The fingers of our cassette gripper are bored through for their pivot shafts, and the bore is open at the front, right above the wafers. Please cover it. Two per gripper make 80 a year.

The finger's front is flat: a 32 mm round head about the pivot, and below it an arm 23 mm wide, which widens from about 45 mm below the pivot and is 28 mm wide from 49 mm on. The bore is 10 mm, and the shaft ends 5 mm inside. There are four M2 threads, 5 mm deep, at 6 mm each side of the middle, 14 and 43 mm below the pivot.

Further down, 59 mm below the pivot, two M4 screws in 7.8 mm counterbores hold the jaw. They must stay reachable, because that is how a cassette is freed by hand. The cover carries no load beyond its own weight in quick moves, and is wiped daily.

With no load to carry, the cover only has to be flat, light and easy to wipe. It is laser-cut from 1.5 mm 5052 sheet and painted; there is nothing to bend.

It follows the finger's head and arm 1.5 mm inside the edge, so a small misalignment doesn't show and no sharp edge overhangs: a 29 mm round head, and an arm 20 mm wide. The arm keeps that width where the finger widens, so its lower end lies 4 mm inside the edge. The head covers the 10 mm bore with 9.5 mm to spare all round. The inner corners where head and arm meet have 4 mm radii.

The lower end stops 51 mm below the pivot, 4 mm short of the jaw screws' counterbores, so a cassette can be freed with the plate in place.

Four 2.4 mm holes take M2 × 5 screws, which reach 3.5 mm into the finger and so don't touch the bottom of its threads.

CAD program (build123d, mm):

```python
"""Finger plate."""

import math
from build123d import *

CUT = Mode.SUBTRACT
CLEAR = {2: 2.4, 3: 3.4, 4: 4.5, 5: 5.5, 6: 6.6, 8: 9, 10: 11, 12: 13.5}
DRILL_POINT = 140
FINGER_HEAD = 32
FINGER_ARM = 23
FINGER_BLEND = 4
FINGER_PLATE, FINGER_PLATE_LENGTH, FINGER_SCREWS = 1.5, 51, [(x, y) for x in (-6, 6) for y in (-14, -43)]
JAW = (28, 20, 106)
JAW_BEVEL = 2  # on the finger's foot, which this plate doesn't have


def tan(angle):
    return math.tan(math.radians(angle))


def on(frame, points, z=0):
    """Places on a face, with z pointing out of it."""
    return [frame * Pos(x, y, z) for x, y in points]


HERE = Location()
FLIP = Rot(180, 0, 0)
FRONT = Rot(90, 0, 0)


def circle(d, at=(0, 0)):
    with BuildSketch() as outline:
        with Locations(at):
            Circle(d / 2)
    return outline.sketch


def oblong(width, height, r=0, at=(0, 0)):
    with BuildSketch() as outline:
        with Locations(at):
            if 2 * r >= min(width, height):
                SlotOverall(max(width, height), min(width, height), rotation=90 * (height > width))
            else:
                RectangleRounded(width, height, r) if r else Rectangle(width, height)
    return outline.sketch


def polygon(points):
    """Corners are (x, y) or (x, y, radius)."""
    corners = [p[:2] for p in points]
    if sum(a[0] * b[1] - b[0] * a[1] for a, b in zip(corners, corners[1:] + corners[:1])) < 0:
        corners.reverse()
    with BuildSketch() as outline:
        Polygon(*corners, align=None)
        for x, y, r in (p for p in points if len(p) == 3):
            fillet(outline.vertices().sort_by_distance((x, y, 0))[0], r)
    return outline.sketch


def chamfered(profile):
    """A lathe profile (r, z), in which corners given as (r, z, chamfer) are broken."""
    points = []
    for before, corner, after in zip(profile[-1:] + profile[:-1], profile, profile[1:] + profile[:1]):
        for other in (before, after) if len(corner) == 3 else ():
            share = corner[2] / math.dist(corner[:2], other[:2])
            points.append(tuple(a + (b - a) * share for a, b in zip(corner[:2], other[:2])))
        points += [corner] * (len(corner) == 2)
    return points


def prism(outline, z0, z1, mode=Mode.ADD, draft=0, frame=HERE):
    frame = frame * Pos(0, 0, z0)
    if z1 < z0:
        frame, outline = frame * FLIP, Sketch([-face for face in (FLIP * outline).faces()])
    return extrude(frame * outline, abs(z1 - z0), taper=draft, mode=mode)


def turned(profile, mode=Mode.ADD, frame=HERE):
    return revolve(frame * FRONT * polygon(chamfered(profile)), Axis(frame.position, frame.z_axis.direction), mode=mode)


def sink(places, profile):
    """Cuts one round shape at each place."""
    with BuildPart() as cutter:
        turned([(0, profile[0][1]), *profile, (0, profile[-1][1])] if profile[-1][0] else [(0, profile[0][1]), *profile])
    add([place * cutter.part for place in places], mode=CUT)


def drill(places, d, depth, blind=False, point=DRILL_POINT):
    sink(places, [(d / 2, 0), (d / 2, -depth)] + [(0, -depth - d / 2 / tan(point / 2))] * blind)


def finger_outline(inset, length, foot=False):
    with BuildSketch() as outline:
        side = [(FINGER_ARM / 2, 0), (FINGER_ARM / 2, JAW[1] + 3 - length, FINGER_BLEND), (JAW[0] / 2, JAW[1] - length), (JAW[0] / 2, JAW_BEVEL - length), (JAW[0] / 2 - JAW_BEVEL, -length)]
        arm = polygon(side + [(-x, *rest) for x, *rest in side[::-1]]) if foot else oblong(FINGER_ARM - 2 * inset, length, 3, (0, -length / 2))
        add([circle(FINGER_HEAD - 2 * inset), arm])
        fillet(outline.vertices().filter_by(lambda v: abs(abs(v.X) - FINGER_ARM / 2 + inset) < 0.01 and -FINGER_HEAD / 2 < v.Y < 0), FINGER_BLEND)
    return outline.sketch


outline = finger_outline(1.5, FINGER_PLATE_LENGTH)
thick = FINGER_PLATE
holes = [(FINGER_SCREWS, CLEAR[2])]

with BuildPart() as blank:
    prism(outline, 0, thick)
    for points, d in holes:
        drill(on(HERE, points, thick), d, thick)

result = blank.part
```
